We need 800 of these shafts a year. Each joins a gear to a roll that pushes welding wire. Datum: the roll's inner face; distances run back toward the gear.

- Roll: 12 mm wide in front of the datum, bore 10, keyway for a 3 × 3 key. It is taken off by hand to be turned over, and held by an M4 screw with 8 mm of thread whose head must bear on the roll.
- Two bearings 10 × 22 × 6 at 2 to 8 and 11.5 to 17.5, with loose spacers behind each.
- Gear: bore 10, same keyway, from 21 to 30, then a thin M8 × 1 nut, 4 mm high.
- Torque: 5.4 N·m, if one roll does all the work.
- Side load: 480 N, 3 mm in front of the datum.

Everything clamps against one collar. It is 13 mm across and 2 mm wide, and fills the gap between roll and front bearing. The M8 × 1 nut pulls gear, spacers and bearings against its back.

The load hangs 8 mm ahead of the front bearing's middle: 3.84 N·m, or 39 MPa in 10 mm, with 28 MPa of torsion. C45 carries that without hardening. Bearing seat and thread are turned in one chucking, so they run true.

The roll's seat is 0.03 mm under 10, so the roll slides off by hand. It stops 0.5 mm short of the roll's face, and the screw therefore clamps the roll and not the shaft. Two keyways, 8 mm long and 1.8 deep, take the torque. The thinnest spot is the 0.6 mm behind the rear keyway, only 0.3 at the chamfered rim; no torque passes there. Where torque does pass, the thinnest is the 1.2 mm between the front keyway and the M4 hole.

The model, in build123d:

```python
"""Roll shaft. z runs forward, from gear to roll; the datum, the roll's inner face, lies at z = -3."""

from build123d import *

CUT = Mode.SUBTRACT
DOWN = (0, 0, -1)
ROLL_Z = (-3, 9)
GEAR_Z = (-33, -25)
ROLL_KEYWAY = (3, 6.4)
ROLL_KEYS_Z, ROLL_KEY_L, KEY_SEAT = (ROLL_Z[0] + 1.5, GEAR_Z[0] + 0.9), 8, 1.8
B6900 = (10, 22, 6, 13.8)
SPACER_L = 3.5
BEARING_Z = (-11, -11 - SPACER_L - B6900[2])


def peg(point, along, d, length, mode=Mode.ADD):
    with BuildSketch(Plane(point, z_dir=along)) as circle:
        Circle(d / 2)
    extrude(circle.sketch, length, dir=along, mode=mode)


def drill(point, along, d, depth):
    peg(point, along, d, depth, CUT)


def outline(points, plane=Plane.XY, corner=0):
    """The sketch of a polygon. Its corners are rounded alike, or by a point's third number."""
    with BuildSketch(plane) as sketch:
        Polygon(*[p[:2] for p in points], align=None)
        for x, y, radius in [(*p, corner)[:3] for p in points]:
            if radius:
                fillet(sketch.vertices().sort_by_distance((x, y, 0))[0], radius)
    return sketch.sketch


def turned(profile, mode=Mode.ADD, plane=Plane.XY):
    """A profile of (radius, z), revolved about the plane's z."""
    revolve(outline(profile, Plane(plane.origin, plane.x_dir, -plane.y_dir)), Axis(plane.origin, plane.z_dir), mode=mode)


SIDE_VIEW = Plane.YZ  # sketches in (y, z), extruded along x

r, collar, nose, tail = B6900[0] / 2, BEARING_Z[0] + B6900[2], ROLL_Z[1] - 0.5, GEAR_Z[0] + 0.3
with BuildPart() as shaft:
    turned([(0, tail - 6), (3.3, tail - 6), (4, tail - 5.3), (4, tail - 1.2), (3.3, tail - 1.2), (3.3, tail), (r - 0.3, tail), (r, tail + 0.3), (r, collar),
            (6.5, collar), (6.5, ROLL_Z[0]),
            (r - 0.015, ROLL_Z[0]), (r - 0.015, nose - 0.4), (r - 0.4, nose), (0, nose)])
    drill((0, 0, nose), DOWN, 4, 11)
    with BuildSketch(SIDE_VIEW.offset(r - KEY_SEAT)):
        with Locations(*[(0, z + ROLL_KEY_L / 2) for z in ROLL_KEYS_Z]):
            SlotOverall(ROLL_KEY_L, ROLL_KEYWAY[0], rotation=90)
    extrude(amount=KEY_SEAT, mode=CUT)

result = shaft.part
```
